A lift's ball screw stands in a pair of 12 × 28 × 8 mm angular-contact bearings, sunk in a block. This part holds their outer rings down. When the carriage is driven onto its lower stop, the screw pulls upward with 810 N.

Measure from the screw's axis. The upper bearing stands 0.3 mm out of the block. The block's top is 64 × 38 mm and has M4 threads at x ±26, y ±11. The inner ring, 17 mm across at its rim, turns with the screw, which is 16 mm thick above the bearing; neither may be touched. With the lift down, a ball nut 28 mm across stops 7.7 mm above the bearing.

It works indoors in clean air, lightly greased. Yearly need: 250.

I use a flat plate, laser-cut from 3 mm stainless 17-4PH, aged to H1025 and then tumbled to take off the burr and the tint. It needs no coating that could flake.

The 22 mm hole covers 3 mm of the outer ring all round. It clears the inner ring by 2.5 mm and the screw by 3 mm. At 64 × 34 mm the plate stays on the block's top, and at 3 mm it leaves 4.7 mm under the ball nut.

The plate bears on the ring, 12.5 mm from the axis, and the screws pull 26 mm from it. So 810 N bends it with 405 × 13.5 = 5,470 N mm. Through the hole only 12 mm of width is left: over 12 × 3² / 6 = 18 mm³ that is 304 MPa. The common stainless 304 yields at about 215 MPa, so a plate of it would take a lasting bend from 573 N on and fail the 810 N. 17-4PH in H1025 yields at about 1,000 MPa, so this plate springs back.

The 0.3 mm step sends the clamp force into the bearing, and the screws need a limited torque: 0.4 N m each, with threadlocker. That is about 500 N per screw, and it bends the plate with 1,000 × 13.5 / 18 = 750 MPa at most. The lift's 810 N hardly adds to this, for it first unloads the seat under the bearings.

The model, in CadQuery:

```python
"""Bearing retainer."""

import cadquery as cq

CLEARANCE = {1.6: 1.8, 2: 2.4, 3: 3.4, 4: 4.5, 5: 5.5, 6: 6.6}


def grid(xs, ys):
    return [(x, y) for x in xs for y in ys]


def both(value):
    return (-value, value)


RETAINER_L, RETAINER_W, RETAINER_T, RETAINER_BORE = 64, 34, 3, 22  # of stainless 17-4PH H1025: at this thickness 304 would stay bent
RETAINER_SCREW_AT = grid(both(26), both(11))

result = (
    cq.Workplane("XY")
    .box(RETAINER_L, RETAINER_W, RETAINER_T, centered=(True, True, False))
    .edges("|Z")
    .fillet(5)
    .faces(">Z")
    .workplane(origin=(0, 0, RETAINER_T))
    .hole(RETAINER_BORE)
    .pushPoints(RETAINER_SCREW_AT)
    .hole(CLEARANCE[4])
)
```
